- Job: holds a loose M5 nut behind a square hole in a rack post, clipped in from behind by finger.
- Datum: the post's back face and the hole's centre. The hole is 9.5 mm square, in sheet 1.7 to 2.3 mm thick.
- Nut: 11 mm square, 4 thick, corners R1.5, both faces bevelled. It is put in by hand after this part is finished, must float at least 0.25 mm each way and can't fall out.
- The M5 screw reaches up to 8 mm behind the datum.
- Identical parts sit in holes 12.7 mm above and below.
- Loads: a 50 N push backward on the nut; then 3000 N clamping nut to post through whatever lies between. Friction holds the clamped nut; before that, this part stops it turning.
- Squeeze to fit: 25 N at most.
- Dry indoor use, black. 5 million a year.

Fitting needs a large spring travel in little room, so I use 0.4 mm C45 strip, formed soft in a progressive die, then hardened to about 48 HRC, zinc plated, baked at about 200 °C within four hours so that hydrogen from the plating doesn't crack the sprung wings, and passivated black. Inside bends are 0.6 mm or more.

Two wings curl outward into grooves of 1.15 mm radius, which suit the 2.3 mm post and let thinner edges sit deeper. The hooks' straight ends slope only 8°, so there the 50 N push gives 25 × tan 8° = 3.5 N of side force on each. Where they enter the hole the wings are 8.8 mm long.

The walls leave the nut about 0.5 mm each way and lean in 3° to help keep it over the hole's edges. Four corner tabs leave 0.3 mm the other way and stop it turning as the screw runs in. The length over them is 12.4 mm, which clears the neighbours.

The base has a 6.3 mm hole for the screw. The stubs between the tabs are where the die's carrier held the part.

The model, in FreeCAD:

```python
"""Cage. Z runs forward from the back of the base, on the hole's centre; the back face of a 2.3 mm post lies at Z = 5.85."""

import FreeCAD as App
import Part
from FreeCAD import Vector
from math import cos, radians, sin, tan

POST_T = 2.3
SHEET = 0.4
BEND_R = 0.6  # the least that the strip bears
CAGE_W, WALL_LEAN = 13.3, 3  # over the feet of the walls, which lean in and keep the nut over both edges of the hole
CAGE_L = 12.4  # over tabs and stubs: neighbours in a post stand 12.7 apart
GROOVE_SPAN, CURL_R, CURL_Z = 8.2, POST_T / 2, 7  # grooves drawn close round the edges of the hole
SHOULDER_RISE, TIP_RISE, TIP_L = 8, 8, 0.8  # hooks so flat don't cam out when the screw is pushed in
BASE_L, SHOULDER_L, WING_L = 10.2, 9, 6.4  # the strip narrows toward the wing tips
TAB_X, TAB_W, TAB_H = 4.2, 2.4, 2.6
STUB_W, CORNER_R = 2, 0.2
RELIEF_Y, SWELL_Y, RELIEF_R = 4.9, 5.5, 0.6  # the base's edge from tab to stub
BASE_HOLE_D = 6.3  # takes the screw's tip wherever the nut floats
TAB_IN, TAB_OUT = TAB_X - TAB_W / 2, TAB_X + TAB_W / 2
CURL_X = GROOVE_SPAN / 2 + CURL_R
CAGE_H = CURL_Z + (CURL_R + SHEET) * cos(radians(TIP_RISE)) + TIP_L * sin(radians(TIP_RISE))
MID_X, MID_R, MID_CURL_R = (CAGE_W - SHEET) / 2, BEND_R + SHEET / 2, CURL_R + SHEET / 2  # middle of the strip
SHOULDER_Z = CURL_Z - MID_CURL_R
TAPER = [(BASE_L / 2, 0), (BASE_L / 2, SHEET + BEND_R), (SHOULDER_L / 2, SHOULDER_Z), (WING_L / 2, CAGE_H)]


def on_arc(centre, radius, heading):
    """Point where an arc runs at the heading; a negative radius turns clockwise."""
    a = radians(heading)
    return centre + Vector(radius * sin(a), 0, -radius * cos(a))


def bend_centre(corner, start, end):
    """Centre of the bend that rounds a corner between two headings."""
    a, t = radians(start), MID_R * tan(radians(end - start) / 2)
    return corner + Vector(-t * cos(a) - MID_R * sin(a), 0, -t * sin(a) + MID_R * cos(a))


def wing_outline():
    """Outline of the strip: half the base, wall, shoulder, curl and tip."""
    wall, shoulder = 90 + WALL_LEAN, 180 - SHOULDER_RISE
    curl = Vector(CURL_X, 0, CURL_Z)
    foot = Vector(MID_X, 0, SHEET / 2)
    # Corner where the leaning wall meets the shoulder
    p = on_arc(curl, -MID_CURL_R, shoulder)
    lean, rise = tan(radians(WALL_LEAN)), tan(radians(SHOULDER_RISE))
    corner_x = (MID_X - (p.z + p.x * rise - SHEET / 2) * lean) / (1 - lean * rise)
    corner = Vector(corner_x, 0, p.z + (p.x - corner_x) * rise)
    arcs = [
        (bend_centre(foot, 0, wall), MID_R, 0, wall),
        (bend_centre(corner, wall, shoulder), MID_R, wall, shoulder),
        (curl, -MID_CURL_R, shoulder, TIP_RISE),
    ]
    edges = []
    point = Vector(0, 0, 0)
    for centre, radius, start, end in arcs:
        r = radius + SHEET / 2
        first, middle, last = [on_arc(centre, r, a) for a in (start, (start + end) / 2, end)]
        edges += [Part.makeLine(point, first), Part.Arc(first, middle, last).toShape()]
        point = last
    a = radians(TIP_RISE)
    tip = point + Vector(TIP_L * cos(a), 0, TIP_L * sin(a))
    edges.append(Part.makeLine(point, tip))
    point = tip + Vector(-SHEET * sin(a), 0, SHEET * cos(a))
    edges.append(Part.makeLine(tip, point))
    for centre, radius, start, end in reversed(arcs):
        r = radius - SHEET / 2
        first, middle, last = [on_arc(centre, r, a) for a in (end, (start + end) / 2, start)]
        edges += [Part.makeLine(point, first), Part.Arc(first, middle, last).toShape()]
        point = last
    edges.append(Part.makeLine(point, Vector(0, 0, SHEET)))
    edges.append(Part.makeLine(Vector(0, 0, SHEET), Vector(0, 0, 0)))
    return Part.Wire(edges)


def tab_block(length, z, radius):
    """Block as wide as a tab, standing at z, with its two lower ends rounded."""
    block = Part.makeBox(TAB_W, length, TAB_H, Vector(TAB_IN, -length / 2, z))
    ends = [
        e for e in block.Edges
        if e.CenterOfMass.z < z + 0.01 and abs(e.CenterOfMass.y) > length / 2 - 0.01
    ]
    return block.makeFillet(radius, ends)


def upright_edges(shape, corners):
    """Edges along Z that stand on the given (x, y) corners."""
    return [
        e for e in shape.Edges
        if any(all(abs(v.X - x) < 0.01 and abs(v.Y - y) < 0.01 for v in e.Vertexes) for x, y in corners)
    ]


# Base, wall and wing
taper_points = [Vector(0, y, z) for y, z in TAPER + [(-y, z) for y, z in reversed(TAPER)]]
taper = Part.Face(Part.makePolygon(taper_points + taper_points[:1])).extrude(Vector(CAGE_W, 0, 0))
strip = Part.Face(wing_outline()).extrude(Vector(0, BASE_L, 0))
strip.translate(Vector(0, -BASE_L / 2, 0))
cage = strip.common(taper)

# Corner tabs that keep the nut in
tab_gap = tab_block(CAGE_L - 2 * SHEET, SHEET, BEND_R)
tabs = tab_block(CAGE_L, 0, BEND_R + SHEET).cut(tab_gap)
cage = cage.fuse(tabs).removeSplitter()
cage = cage.makeFillet(CORNER_R, upright_edges(cage, [(TAB_OUT, -BASE_L / 2), (TAB_OUT, BASE_L / 2)]))

# Stubs of the carrier, and a rounded relief between stub and tab
stubs = Part.makeBox(TAB_IN, CAGE_L, SHEET, Vector(0, -CAGE_L / 2, 0))
relief_points = [
    Vector(STUB_W / 2, SWELL_Y, 0),
    Vector(TAB_IN, RELIEF_Y, 0),
    Vector(TAB_IN, CAGE_L, 0),
    Vector(STUB_W / 2, CAGE_L, 0),
]
relief = Part.Face(Part.makePolygon(relief_points + relief_points[:1])).extrude(Vector(0, 0, SHEET))
relief = relief.makeFillet(RELIEF_R, upright_edges(relief, [(STUB_W / 2, SWELL_Y), (TAB_IN, RELIEF_Y)]))
cage = cage.fuse(stubs).removeSplitter()
cage = cage.cut(relief).cut(relief.mirror(Vector(0, 0, 0), Vector(0, 1, 0)))
cage = cage.fuse(cage.mirror(Vector(0, 0, 0), Vector(1, 0, 0))).removeSplitter()
cage = cage.cut(Part.makeCylinder(BASE_HOLE_D / 2, SHEET))

result = cage
Part.show(result)
```
